- The lower front cover of a bench machine 350 mm wide, round a drawer. People see it daily and may lift the 30 kg machine by it.
- Datum: x from the centreline, y back from the front face, z up from the bench.
- Base plate: z 20 to 25, front edge at y 5, M3 threads at x -152, -100 and 156, all at y 26.
- Drawer front: 176.9 mm wide about x 56, z 33.8 to 82, y 0 to 12. It slides out forward, and is drawn in by 15 mm, to y 15 to 27, while the first row is filled.
- A separate trim band stands on this part at z 80 and reaches back to y 21.5.
- Side panels begin at y 44.4. Their front flanges have slots 5.2 wide and 2.8 high at x ±165.5, z 60.
- Covers above begin at z 118.5 on the left and 137 on the right.
- Indoors, wiped with alcohol. 200 a year.

I mould this in flame-retardant ABS as a shell with 3 mm walls, open at the rear. Everything then draws along one line, and the mould needs no slide. The screw holes alone run across the pull, so they are drilled in a jig.

The drawer's opening is 179.3 mm wide at the front, 1.2 mm clear on each side, and narrows to the rear for draft. At its rear end, y 19, 0.9 mm is still clear on each side, so the drawer front passes when it is drawn in. A reveal about 2.4 mm thick hides the inside, and even then laps the drawer front by 4 mm. At z 80 a ledge 19 mm deep carries the trim band.

Three lugs lie on the base plate and are screwed down from above. A lip reaches 7 mm under the plate's front edge, so a hand that lifts here bears on metal, and the lugs aren't torn off. At each side a tongue 4 mm wide and 5 mm long enters the panel's slot and keeps the joint flush without a visible screw.

The part in FreeCAD (millimetres):

```python
"""Lower fascia."""

import math

import FreeCAD as App
import Part
from FreeCAD import Vector

HALF = 175
SKIRT_Z = 18
WALL = 3
CORNER_R = 10
INSIDE_R = WALL / 2
ROOT_R = WALL / 4
SIDE_Y = 44  # where the steel covers begin
BAND_Z, BAND_LEFT_Z, BAND_RIGHT_Z, BAND_DEEP, LINER = 80, 118.5, 137, 21.5, 2.5
ROW_X = 56  # middle of the drawer
OPENING_W = 178.5
OPENING_Z = 33
MOUTH_Z = 116
TONGUES = {1: (SIDE_Y, 60), -1: (SIDE_Y, 60)}  # hold each side panel's front edge
TONGUE_X, TONGUE_W, TONGUE_L, RIB = 165.5, 4, 5, 1.8
DRAFT = 0.55
FASCIA_TILT = 3
FASCIA_LUGS, LUG_T, LUG_RISE = [(x, 26) for x in (-152, -100, 156)], 1.8, 0.065
BASE_FRONT, LIFT_LIP_W, LIFT_LIP_Y = WALL + 2, 320, 12  # a hand that lifts the fascia bears on the base plate
BASE_Z = 20
BASE_T = 5
BASE_TOP = BASE_Z + BASE_T
CLEAR = {2: 2.4, 3: 3.4, 4: 4.5, 5: 5.5}
LEDGE_Y = BAND_DEEP - LINER
OPENING_DRAFT = LEDGE_Y * math.tan(math.radians(1))


def about(middle, size):
    return middle - size / 2, middle + size / 2


def outline(shape):
    """A wire through corners (x, y, z) or (x, y, z, radius)."""
    points = [Vector(*c[:3]) for c in shape]
    turns = []
    for i, c in enumerate(shape):
        p = points[i]
        if len(c) > 3:
            radius = c[3]
            a = (points[i - 1] - p).normalize()
            b = (points[(i + 1) % len(points)] - p).normalize()
            half = a.getAngle(b) / 2
            reach = radius / math.tan(half)
            middle = p + (a + b).normalize() * (radius / math.sin(half) - radius)
            turns.append((p + a * reach, middle, p + b * reach))
        else:
            turns.append((p,))
    edges = []
    for turn, following in zip(turns, turns[1:] + turns[:1]):
        if len(turn) == 3:
            edges.append(Part.Arc(*turn).toShape())
        edges.append(Part.LineSegment(turn[-1], following[0]).toShape())
    return Part.Wire(edges)


def corners(x, y, z):
    return [(x[0], y, z[0]), (x[1], y, z[0]), (x[1], y, z[1]), (x[0], y, z[1])]


def loft(sections):
    return Part.makeLoft([outline(s) for s in sections], True, True)


def drawer_outline(gap, top, y):
    (a, b), low = about(ROW_X, OPENING_W - 2 * gap), OPENING_Z + gap
    return [(a, y, low, 3 - gap), (b, y, low, 3 - gap), (b, y, top), (a, y, top)]


def drawn(x, y, z):
    """A rib whose tip has the section x, z at the rear of y; it runs forward along the mould's pull, with draft."""
    length = y[1] - y[0]
    more = length * math.tan(math.radians(DRAFT))
    rise = length * math.tan(math.radians(FASCIA_TILT))
    root = corners((x[0] - more, x[1] + more), y[0], (z[0] - more + rise, z[1] + more + rise))
    return loft([corners(x, y[1], z), root])


def gusset(hollow, side, y, z):
    """Cut from a cover's hollow, it leaves the rib that carries a tongue, with round roots."""
    x = sorted((side * (TONGUE_X - TONGUE_W / 2 - 2), side * (HALF + 5)))
    hollow = hollow.cut(drawn(x, (y - 60, y), about(z, RIB))).removeSplitter()
    roots = [e for e in hollow.Edges
             if e.Length > 2 * RIB
             and side * e.CenterOfMass.x > HALF - CORNER_R + WALL
             and z - 1 < e.CenterOfMass.z < z + 4]
    return hollow.makeFillet(ROOT_R, roots)


def tongue(side, y, z):
    return drawn(about(side * TONGUE_X, TONGUE_W), (y - 1, y + TONGUE_L), about(z, RIB - 0.2))


def fascia_hull(inset):
    front, rear = HALF - inset - SIDE_Y * math.tan(math.radians(DRAFT)), HALF - inset
    low = SKIRT_Z - inset
    profile = outline([
        (-front, inset, low, CORNER_R - inset),
        (front, inset, low, CORNER_R - inset),
        (rear, SIDE_Y + inset, low),
        (-rear, SIDE_Y + inset, low),
    ])
    return Part.Face(profile).extrude(Vector(0, 0, BAND_RIGHT_Z + inset - low))


def drawer_opening(gap, top):
    """It narrows toward the rear, for draft."""
    return loft([drawer_outline(gap, top, 0), drawer_outline(gap + OPENING_DRAFT, top, LEDGE_Y)])


def fascia_skin():
    # the left side ends lower than the right
    above_left = Part.makeBox(HALF + 1, SIDE_Y + 2, BAND_RIGHT_Z - BAND_LEFT_Z + 1, Vector(-HALF - 1, -1, BAND_LEFT_Z))
    band = Part.Face(outline([
        (-HALF, 0, BAND_Z),
        (-HALF, BAND_DEEP, BAND_Z, 5),
        (-HALF, BAND_DEEP, BAND_RIGHT_Z),
        (-HALF, 0, BAND_RIGHT_Z),
    ])).extrude(Vector(2 * HALF, 0, 0))
    skin = fascia_hull(0).cut(above_left).cut(band)
    return skin.cut(drawer_opening(-0.4, MOUTH_Z)).removeSplitter()


def fascia_hollow():
    hollow = fascia_hull(WALL)
    # ledge under the band
    hollow = hollow.cut(Part.makeBox(2 * HALF, LEDGE_Y, BAND_RIGHT_Z - BAND_Z + 2 * WALL, Vector(-HALF, 0, BAND_Z - WALL)))
    # reveal round the drawer
    hollow = hollow.cut(drawer_opening(-WALL + 0.5 - OPENING_DRAFT, BAND_Z)).removeSplitter()

    inside = []
    for e in hollow.Edges:
        c = e.CenterOfMass
        under_ledge = abs(c.z - BAND_Z + WALL) < 0.01 and c.y < LEDGE_Y - 0.01
        round_drawer = abs(c.y - WALL) < 0.01 and abs(c.x - ROW_X) < OPENING_W / 2 + WALL and c.z > BASE_TOP
        if under_ledge or round_drawer:
            inside.append(e)
    hollow = hollow.makeFillet(INSIDE_R, inside)

    for side in (-1, 1):
        hollow = gusset(hollow, side, *TONGUES[side])

    for x, y in FASCIA_LUGS:
        lug = loft([corners(about(x, w), at, (BASE_TOP, BASE_TOP + LUG_T + (y - at) * LUG_RISE)) for at, w in ((0, 13), (y + 5, 12))])
        hollow = hollow.cut(lug).removeSplitter()
        roots = [e for e in hollow.Edges
                 if abs(e.CenterOfMass.y - WALL) < 0.01
                 and abs(e.CenterOfMass.x - x) < 7
                 and BASE_TOP - 0.1 < e.CenterOfMass.z < BASE_TOP + 4]
        hollow = hollow.makeFillet(ROOT_R, roots)

    lip = loft([corners(about(0, LIFT_LIP_W - at * 2 * LUG_RISE), at, (SKIRT_Z, BASE_Z - (at - BASE_FRONT) * LUG_RISE)) for at in (0, LIFT_LIP_Y)])
    hollow = hollow.cut(lip).removeSplitter()
    root = [e for e in hollow.Edges
            if abs(e.CenterOfMass.x) < 0.01
            and abs(e.CenterOfMass.y - WALL) < 0.01
            and abs(e.CenterOfMass.z - BASE_Z) < 0.5]
    return hollow.makeFillet(INSIDE_R, root)


def fascia_moulding():
    moulding = fascia_skin().cut(fascia_hollow())
    return moulding.multiFuse([tongue(side, *TONGUES[side]) for side in (-1, 1)]).removeSplitter()


part = fascia_moulding()
for x, y in FASCIA_LUGS:
    part = part.cut(Part.makeCylinder(CLEAR[3] / 2, WALL, Vector(x, y, BASE_TOP)))

result = part.removeSplitter()
Part.show(result)
```
